The power receptacle of a servo motor must stand off the frame so that its leads can bend beneath it. Design the housing between them; datum is the frame's flat top, under the receptacle's centre.

Frame: four M3 threads on a 34.93 mm square, bare metal around them. Three 3 mm leads and two thin ones rise from a slot 22 x 10 mm, its long side across, centred 16 mm to the rear. An earth screw stands 17.5 mm to one side, 6 mm high. A 2 mm gasket goes underneath and seals at 1.6. Another cover starts 26 mm to the rear.

Receptacle: size 24, flange 44.45 mm square, same hole square, cut-out 35.7 mm. Its solder cups hang 11 mm below the flange, over a 1 mm gasket that seals at 0.8. The leads need 15 mm under the cups.

The receptacle's shell must be earthed to the frame. Coolant spray, IP65. 10,000 a year.

One set of four long screws can clamp receptacle, box and frame together, so the box only needs 3.4 mm holes in its roof on the same square. These holes open into the box, inside both gaskets, so each screw needs a bonded sealing washer under its head to keep the coolant out.

Its height is 24.4 mm. With both gaskets that puts the flange 26.8 mm up and leaves 15.8 mm under the cups. The base is 51 mm square, 0.5 mm short of the next cover. With 3 mm walls the room inside is 45 mm square and takes slot and earth screw. The walls lean in to 46 mm at the top, which also frees the die.

Metal contact does two jobs. Four feet in the inside corners reach 1.6 mm below the base, and four pads stand 0.8 mm above the roof. They stop the gaskets at the right squeeze, and left unpainted they carry the earth. Die-cast A380 forms all this at once; only the 35.7 mm bore and the holes are machined.

The part in CadQuery (millimetres):

```python
"""Connector box; z = 0 is its base, 1.6 mm above the frame's flat top."""

import math
import cadquery as cq

GASKET_GAP = 0.8
BOX_GASKET_GAP = 1.6
CLEAR = {2: 2.4, 2.5: 2.9, 3: 3.4, 4: 4.5, 6: 6.6}


def square_of(side):
    return [(x * side / 2, y * side / 2) for x, y in ((1, 1), (-1, 1), (-1, -1), (1, -1))]


def lean(height, draft):
    return height * math.tan(math.radians(draft))


POWER_SHELL = dict(flange=44.45, holes=34.93, hole=3.7, thick=2.7, front=21.5, thread=38.1, nose=35.6, bore=33, back=34.9, rear=7)  # size 24
BOX_BASE, BOX_TOP, BOX_H, BOX_CORNER, BOX_WALL, BOX_SKIRT = 51, 46, 24.4, 2.5, 3, 1.2
BOX_BORE = 35.7
BOX_ROOM_CORNER, BOX_PAD_D = 4, 5.4  # bare pads stand through the power gasket, and earth the receptacle's shell
BOX_FEET, BOX_FOOT_W = (27.3, 30.3), 2.8  # in its corners: they earth the box and set its gasket's squeeze


def level(height):
    return cq.Workplane("XY", origin=(0, 0, height))


def post(diameter, low, high, draft):
    """A round boss or core pin, of that diameter at its free end (high), that widens toward its foot."""
    foot = diameter / 2 + lean(abs(high - low), draft)
    return (
        cq.Workplane("XZ")
        .polyline([(0, low), (foot, low), (diameter / 2, high), (0, high)])
        .close()
        .revolve(360, (0, 0), (0, 1))
    )


def box_foot():
    """A rib down one inside corner of the box, which ends in a foot; its diagonal runs along X."""
    inner, outer = BOX_FEET
    middle = (inner + outer) / 2
    roof = BOX_H - BOX_WALL + 0.5
    grow = lean(roof, 1.5)
    rib = (
        cq.Workplane("XY")
        .center(middle, 0)
        .rect(outer - inner, BOX_FOOT_W)
        .workplane(offset=roof)
        .center(-grow / 2, 0)
        .rect(outer - inner + grow, BOX_FOOT_W + 2 * grow)
        .loft(ruled=True)
    )
    foot = (
        cq.Workplane("XY")
        .workplane(invert=True)
        .center(middle, 0)
        .rect(outer - inner, BOX_FOOT_W)
        .extrude(BOX_GASKET_GAP, taper=5)
    )
    return rib.union(foot)


def connector_box_casting():
    draft = math.degrees(math.atan((BOX_BASE - BOX_TOP) / 2 / (BOX_H - BOX_SKIRT)))
    casting = (
        level(BOX_SKIRT)
        .rect(BOX_BASE, BOX_BASE)
        .extrude(BOX_H - BOX_SKIRT, taper=draft)
        .edges()
        .filter(lambda edge: BOX_SKIRT + 1 < edge.Center().z < BOX_H - 1)
        .fillet(BOX_CORNER)
    )
    # an upright band, along which the gate is trimmed
    skirt = cq.Solid.extrudeLinear(casting.faces("<Z").val(), cq.Vector(0, 0, -BOX_SKIRT))
    casting = casting.union(cq.Workplane(obj=skirt))

    pad = post(BOX_PAD_D, BOX_H, BOX_H + GASKET_GAP, 5)
    for x, y in square_of(POWER_SHELL["holes"]):
        casting = casting.union(pad.translate((x, y, 0)))

    room = (
        cq.Sketch()
        .rect(BOX_BASE - 2 * BOX_WALL, BOX_BASE - 2 * BOX_WALL)
        .vertices()
        .fillet(BOX_ROOM_CORNER)
        .reset()
    )
    casting = (
        casting.cut(cq.Workplane("XY").placeSketch(room).extrude(BOX_H - BOX_WALL, taper=draft - 0.5))
        .edges()
        .filter(lambda edge: abs(edge.Center().z - (BOX_H - BOX_WALL)) < 0.1)
        .fillet(0.8)
    )

    foot = box_foot()
    for angle in (45, 135, 225, 315):
        casting = casting.union(foot.rotate((0, 0, 0), (0, 0, 1), angle))
    return casting


box = (
    connector_box_casting()
    .copyWorkplane(level(BOX_H))
    .pushPoints([(0, 0)])
    .hole(BOX_BORE, 6)
    .copyWorkplane(level(BOX_H + GASKET_GAP))
    .pushPoints(square_of(POWER_SHELL["holes"]))
    .hole(CLEAR[3])
)

result = box
```
